Job: protect a bundle of hoses and cables where it rolls over the cast hub of a robot's elbow.

- The hub is necked in its middle. The neck is 92 mm thick, with two flat flanks and a half-round end about the pivot. It lies at the bottom of a groove 60 mm wide, with 4 mm radii in its corners.
- The bundle, 37 mm thick, rolls on and off the half-round end, as the elbow swings through 153°, up to 172° between arm and forearm. It comes from a clip in the lower arm's fork, 340 mm before the pivot and 63 mm under the arm's axis.
- In the flank toward the forearm's tail, 18 mm from the pivot's line, sits a grease nipple that a gun must reach. It stands 10.5 mm out of the flank, which slants 30° to the forearm.
- The liner goes on from the half-round end, and must be renewable without dismantling the elbow.
- Rough cast metal must not touch the sleeve.
- Yearly need: 300.

The liner is a hook, 3 mm thick, that follows the neck: 56 mm of flat along the flank with the nipple, then the whole half circle. It ends where the half circle does, at the neck's full thickness, so it slides on without being forced open. The nipple would stop the flat, so it is unscrewed first, and goes back in through its hole in the liner. At 50 mm wide it clears the radii in the groove's corners.

Two holes of 8 mm near the flat's end take steel sleeves for M6 screws, which then don't squeeze the plastic. A 16 mm hole leaves room for the grease gun.

The screws' heads stand 6 mm out of the liner, and the nipple 7.5 mm, so the bundle must keep off this flat. It comes nearest with the elbow at its straightest. Its middle then passes 46 + 3 + 18.5 = 67.5 mm under the pivot, and 63 mm under the arm's axis at the clip, so it runs nearly along the arm. The flank slants away from it by 30 + 180 - 172 = 38°, which leaves about 14 mm at the nipple and more at the screws.

These holes run across every direction in which the hook could leave a simple mould. A tool would need slides, which 300 small pieces a year don't repay. I print it in PA12 powder: no tool, no supports, and a tough nylon that stands the rubbing.

The model, in FreeCAD:

```python
"""Hub liner. z = 0 lies on the neck's flank."""

import FreeCAD as App
import Part
from FreeCAD import Vector

SHEET = 3
HUB_NECK = 92
NECK_WIDE = 60
LINER, LINER_FLANK, LINER_NIPPLE, LINER_SCREWS = SHEET, 56, 18, [(47, -16), (47, 16)]
LIMITER_D = 8  # steel sleeves in the plastic guides take the screws' preload

half = NECK_WIDE / 2 - 5
middle = -HUB_NECK / 2


def at(x, z):
    return Vector(x, -half, z)


outer = Part.Arc(at(0, LINER), at(middle - LINER, middle), at(0, -HUB_NECK - LINER))
inner = Part.Arc(at(0, -HUB_NECK), at(middle, middle), at(0, 0))
profile = Part.Wire([
    Part.LineSegment(at(LINER_FLANK, LINER), at(0, LINER)).toShape(),
    outer.toShape(),
    Part.LineSegment(at(0, -HUB_NECK - LINER), at(0, -HUB_NECK)).toShape(),
    inner.toShape(),
    Part.LineSegment(at(0, 0), at(LINER_FLANK, 0)).toShape(),
    Part.LineSegment(at(LINER_FLANK, 0), at(LINER_FLANK, LINER)).toShape(),
])
liner = Part.Face(profile).extrude(Vector(0, 2 * half, 0))

# screws
holes = [Part.makeCylinder(LIMITER_D / 2, LINER, Vector(x, y, 0)) for x, y in LINER_SCREWS]
# room for the grease gun
holes.append(Part.makeCylinder(16 / 2, LINER, Vector(LINER_NIPPLE, 0, 0)))

result = liner.cut(holes)
Part.show(result)
```
